- Parts two lanes of filled 2-litre bottles on a moving chain; 10 a year.
- Datum: centre of the first of two hanging posts, at the height of the chain's top. x downstream.
- Each post is 40 × 30 mm and ends 105 mm above the chain, with an M10 thread in its end. The second is at x = 400.
- The lanes are 100 mm wide and 150 mm apart, centre to centre, with the part midway between them. They end 200 mm beyond the second post.
- A swinging guide upstream reaches x = −160 at most. It sends bottles toward the far lane at up to 9°.
- Bottles rub along both sides and must not be marked or caught.
- Side load: 100 N. Sticky spills.

Both sides are rubbing faces, so nothing may stand out from them. The part is therefore a solid bar, held by two M10 bolts that pass up through it into the posts. Acetal slides well on PET, doesn't scratch it and shrugs off spilt drink.

The lanes leave 50 mm between them, which is the bar's thickness. It runs from x = −150 to 600, so its nose stays 10 mm clear of the guide. From a tip 4 mm wide, the nose widens over 120 mm. Each flank leans by atan(23/120) = 11°, close to the bottles' 9°, so they glance off it.

The bar is 80 mm high and hangs 25 mm above the chain, which leaves room for the bolt heads. 100 N at the nose makes 15 N m at the first bolt, or 0.5 MPa. It is sawn from bar, its nose is milled, and the two 11 mm holes are drilled through.

CAD program (FreeCAD, mm):

```python
"""Divider. Parts the two lanes; origin at its nose, on its lower edge. It is bolted from below, so that nothing stands on its sides."""

import FreeCAD as App
import Part
from FreeCAD import Vector

Z = Vector(0, 0, 1)
CLEAR = {3: 3.4, 4: 4.5, 5: 5.5, 6: 6.6, 8: 9, 10: 11, 12: 13.5, 20: 21}  # clearance holes
OUTFEED_END = 1600
DIVIDER_X, DIVIDER_T, DIVIDER_Z, DIVIDER_NOSE, DIVIDER_HUNG = (850, OUTFEED_END), 50, (925, 1005), (4, 120), (1000, 1400)


def rounds(d, starts, way, length):
    """A cylinder from each start."""
    return [Part.makeCylinder(d / 2, length, Vector(*p), way) for p in starts]


def outline(corners):
    points = [Vector(x, y, 0) for x, y in corners]
    return Part.Face(Part.makePolygon(points + points[:1]))


long, high, (tip, wedge) = DIVIDER_X[1] - DIVIDER_X[0], DIVIDER_Z[1] - DIVIDER_Z[0], DIVIDER_NOSE
side = [(0, tip / 2), (wedge, DIVIDER_T / 2), (long, DIVIDER_T / 2)]
piece = outline(side + [(x, -y) for x, y in side[::-1]]).extrude(Z * high)
piece = piece.cut(rounds(CLEAR[10], [(x - DIVIDER_X[0], 0, 0) for x in DIVIDER_HUNG], Z, high))

result = piece
Part.show(result)
```
